Four of these stand on the end beams of a panel gripper. Clamps and suction cups pull a framed solar panel up against them, with up to 700 N on each, and they also keep the frame from sliding endways: allow 170 N on each.

Heights count from the beam's centre line, distances outward from its outer face. The beam is 45 mm high and has three M8 threads on its centre line, 58 mm apart. The panel's top lies at −48.5, and the panel reaches 18 mm out. The frame's end rail starts 2 mm lower, and its outer face is at 22. The panel comes up from below and may arrive a little off, so it needs leading in.

Fitters must be able to set the height by 3 mm either way on site. Along the beam, 200 mm is free, except at the beam's own screws. These are M10 with 20 mm washers, and their heads stand out on the centre line, 90 mm to one side of the middle thread and 110 mm to the other. The product sells 1,200 a year, so 4,800 pieces.

Everything that touches the panel has the same section along the whole piece. At 4,800 a year an extruded profile in 6063-T6 pays; it is sawn to 190 mm, slotted and anodised.

A 5 mm back plate lies on the beam and ends in a foot 13 mm wide, whose underside at −48.5 takes the upward pull over the panel's edge. A bridge reaches out over the rail to a lip with its inner face at 22.5, which leaves the frame 0.5 mm of play.

The lip ends 9 mm under the panel's top, and its last 4 mm slope outward to lead the rail in. With 170 N on it, it sees about 10 N/mm² in bending beside the three windows in it.

Three slots, 9 mm wide with 3 mm of travel each way, give the height setting. The upper part of the plate is cut back to 152 mm, which is enough for the three screws and stays 4 mm clear of the nearer washer of the beam's own screws. At the full 190 mm it would lie on that washer.

The model, in build123d:

```python
"""Side stop. X runs along the beam, Y up from its centre line and Z outward from its outer face."""

import math
from typing import NamedTuple
from build123d import *

PITCH = {3: 0.5, 4: 0.7, 5: 0.8, 6: 1, 8: 1.25, 10: 1.5, 12: 1.75, 16: 2, 20: 2.5, 24: 3}
TAP_DRILL = {3: 2.5, 4: 3.3, 5: 4.2, 6: 5, 8: 6.8, 10: 8.5, 12: 10.2, 16: 14, 20: 17.5, 24: 21}
CLEAR = {3: 3.4, 4: 4.5, 5: 5.5, 6: 6.6, 8: 9, 10: 11, 12: 13.5, 16: 17.5, 20: 22, 24: 30}
DRILL_POINT = 140


def polar(r, angle, centre=(0, 0)):
    return (centre[0] + r * math.cos(math.radians(angle)), centre[1] + r * math.sin(math.radians(angle)))


def spot(axis, u, v, w):
    """The point at w along an axis; (u, v) are (y, z) across X, (x, z) across Y and (x, y) across Z."""
    return Vector({"X": (w, u, v), "Y": (u, w, v), "Z": (u, v, w)}[axis])


def oblong(u0, u1, v0, v1, r):
    return [(u0 + r, v0 + r, r), (u1 - r, v0 + r, r), (u1 - r, v1 - r, r), (u0 + r, v1 - r, r)]


def wraps(outline, inset=0):
    """For each circle of an outline: centre, radius, and the angles of the outward normal where the belt runs on and off."""
    if len(outline) == 1:
        return [(outline[0][:2], outline[0][2] - inset, 0, 360)]
    normals = [math.degrees(math.atan2(b[1] - a[1], b[0] - a[0]) - math.acos((a[2] - b[2]) / math.dist(a[:2], b[:2])))
               for a, b in zip(outline, [*outline[1:], outline[0]])]
    return [((u, v), r - inset, on, on + ((off - on) % 360 if r > 0 else -((on - off) % 360)))
            for (u, v, r), on, off in zip(outline, [normals[-1], *normals], normals)]


def outline_face(outline, axis="Z", at=0, inset=0):
    arcs, edges = wraps(outline, inset), []
    if len(arcs) == 1:
        return Face(Wire.make_circle(arcs[0][1], Plane(spot(axis, *arcs[0][0], at), spot(axis, 1, 0, 0), spot(axis, 0, 0, 1))))
    for (centre, r, on, off), after in zip(arcs, [*arcs[1:], arcs[0]]):
        ends = [spot(axis, *polar(r, a, centre), at) for a in (on, (on + off) / 2, off)]
        edges += [Edge.make_three_point_arc(*ends), Edge.make_line(ends[2], spot(axis, *polar(after[1], after[2], after[0]), at))]
    return Face(Wire(edges))


def prism(outline, axis, start, end, inset=0):
    return Solid.extrude(outline_face(outline, axis, start, inset), spot(axis, 0, 0, end - start))


def rounded_line(points, place):
    """Edges through points (a, b) or (a, b, corner radius); place(a, b) gives each its spot."""
    spots = [place(*p[:2]) for p in points]
    edges, last = [], spots[0]
    for before, here, after, point in zip(spots, spots[1:], spots[2:], points[1:]):
        if len(point) == 2 or not point[2]:
            edges.append(Edge.make_line(last, here))
            last = here
            continue
        a, b = (before - here).normalized(), (after - here).normalized()
        half = math.acos(a.dot(b)) / 2
        on, off = (here + way * point[2] / math.tan(half) for way in (a, b))
        edges += [Edge.make_line(last, on), Edge.make_three_point_arc(on, here + (a + b).normalized() * point[2] * (1 / math.sin(half) - 1), off)]
        last = off
    return [*edges, Edge.make_line(last, spots[-1])]


def swept(outline, axis, flank):
    """A cast form: the flank (inset, place along the axis, corner radius) swept round an outline, and closed at both ends."""
    arcs = wraps(outline)
    faces = [outline_face(outline, axis, p[1], p[0]) for p in (flank[0], flank[-1])]
    for (centre, r, on, off), after in zip(arcs, [*arcs[1:], arcs[0]]):
        def side(angle):
            return rounded_line(flank, lambda inset, w: spot(axis, *polar(r - inset, angle, centre), w))
        about = Axis(spot(axis, *centre, 0), spot(axis, 1, 0, 0).cross(spot(axis, 0, 1, 0)))
        faces += [Face.revolve(edge, abs(off - on), about) for edge in side(min(on, off))]
        if len(arcs) > 1:
            run = spot(axis, *polar(after[1], after[2], after[0]), 0) - spot(axis, *polar(r, off, centre), 0)
            faces += [Face.extrude(edge, run) for edge in side(off)]
    return Solid(Shell(faces))


def revolved(profile, axis="Z", centre=(0, 0)):
    """The closed profile (radius, place along the axis, corner radius) turned about the axis; its first corner is sharp."""
    face = Face(Wire(rounded_line([*profile, profile[0]], lambda r, w: spot(axis, *polar(r, 0, centre), w))))
    return Solid.revolve(face, 360, Axis(spot(axis, *centre, 0), spot(axis, 0, 0, 1)))


class Cut(NamedTuple):
    """A machined feature. The tool comes along the axis from top to floor, at each place of at.
    face, bore, spigot, groove, drill, spotface, ream and tap are round, d across; flat and pocket have an outline in at.
    rim and mouth break the edge of an outline at 45 degrees, round a piece and round an opening.
    rough: the diameter as cast of a face's hole or a bore, or the diameter that is cleared round a spigot or a groove's inner flank."""
    kind: str
    axis: str
    at: list
    d: float
    top: float
    floor: float
    rough: float = 0
    lead_in: float = 0

    @property
    def way(self):
        return 1 if self.floor > self.top else -1

    @property
    def drilled_to(self):
        return self.floor + self.way * (2 * PITCH[self.d] if self.kind == "tap" else 1.5 if self.kind == "ream" else 0)

    @property
    def drill(self):
        return TAP_DRILL[self.d] if self.kind == "tap" else round(self.d - 0.2, 1) if self.kind == "ream" else self.d

    def solids(self):
        r, top, lead = self.d / 2, self.top, self.lead_in
        if self.kind in ("flat", "pocket"):
            return [prism(self.at, self.axis, top, self.floor)]
        if self.kind == "mouth":
            return [swept(self.at, self.axis, [(-abs(self.floor - top), top), (abs(self.floor - top), 2 * self.floor - top)])]
        if self.kind == "rim":
            size = abs(self.floor - top)
            return [prism(self.at, self.axis, top, 2 * self.floor - top, -3 * size) - swept(self.at, self.axis, [(size, top), (-size, 2 * self.floor - top)])]
        if self.kind in ("spigot", "groove"):
            profile = [(r - lead, top), *[(r, top + self.way * lead)] * bool(lead), (r, self.floor), (self.rough / 2, self.floor), (self.rough / 2, top)]
        else:
            profile = [(0, top), (r + lead, top), *[(r, top + self.way * lead)] * bool(lead), (r, self.floor)]
            if self.kind in ("tap", "ream"):
                profile += [(self.drill / 2, self.floor), (self.drill / 2, self.drilled_to)]
            point = self.drill / 2 / math.tan(math.radians(DRILL_POINT / 2)) if self.kind in ("drill", "tap") else 0
            profile.append((0, self.drilled_to + self.way * point))
        return [revolved(profile, self.axis, centre) for centre in self.at]


def machine(cuts):
    """Takes the machined features off the piece that is being built, one after the other."""
    for cut in cuts.values():
        add(cut.solids(), mode=Mode.SUBTRACT)


SPACER_H, ADAPTER_T, PROFILE = 82, 12, 45
BEAM_TOP = -SPACER_H - ADAPTER_T
BEAM_Z = BEAM_TOP - PROFILE / 2
GRIPPER_Y = 890
PANEL_TOP = -165
SIDE_T = 5  # the plates on the end beams
STOP_SCREWS = (-58, 0, 58)  # the middle one is the star knob, which holds a stop while it is set
CARRIED_Y = 912
STOP_L, STOP_PLATE_L, STOP_TOP, STOP_BRIDGE, STOP_SETTING = 190, 152, 22, -22, 3
STOP_FOOT, STOP_LIP = PANEL_TOP - BEAM_Z, CARRIED_Y - GRIPPER_Y + 0.5
STOP_SECTION = [(STOP_TOP, 0), (STOP_TOP, SIDE_T), (STOP_BRIDGE, SIDE_T), (STOP_BRIDGE, STOP_LIP + SIDE_T), (STOP_FOOT - 9, STOP_LIP + SIDE_T), (STOP_FOOT - 9, STOP_LIP + 2.5), (STOP_FOOT - 5, STOP_LIP),
                (STOP_BRIDGE - SIDE_T, STOP_LIP), (STOP_BRIDGE - SIDE_T, SIDE_T), (STOP_FOOT + SIDE_T, SIDE_T), (STOP_FOOT + SIDE_T, 13), (STOP_FOOT, 13), (STOP_FOOT, 0)]
SIDE_STOP_CUTS = {
    **{f"shoulder {k}": Cut("pocket", "Z", oblong(*sorted((side * STOP_PLATE_L / 2, side * (STOP_L / 2 + 6))), STOP_BRIDGE + 1, STOP_TOP + 6, 5), 8, SIDE_T, -0.5) for k, side in enumerate((-1, 1), 1)},
    **{f"setting slot {k}": Cut("pocket", "Z", [(x, y, CLEAR[8] / 2) for y in (-STOP_SETTING, STOP_SETTING)], 8, SIDE_T, -0.5) for k, x in enumerate(STOP_SCREWS, 1)},
    **{f"window {k}": Cut("pocket", "Z", [(x + u, -37, 5.5) for u in (-14.5, 14.5)], 8, STOP_LIP + SIDE_T, STOP_LIP - 0.5) for k, x in enumerate(STOP_SCREWS, 1)},
}

with BuildPart() as part:
    with BuildSketch(Plane.YZ):
        Polygon(*STOP_SECTION, align=None)
    extrude(amount=STOP_L / 2, both=True)
    machine(SIDE_STOP_CUTS)

result = part.part
```
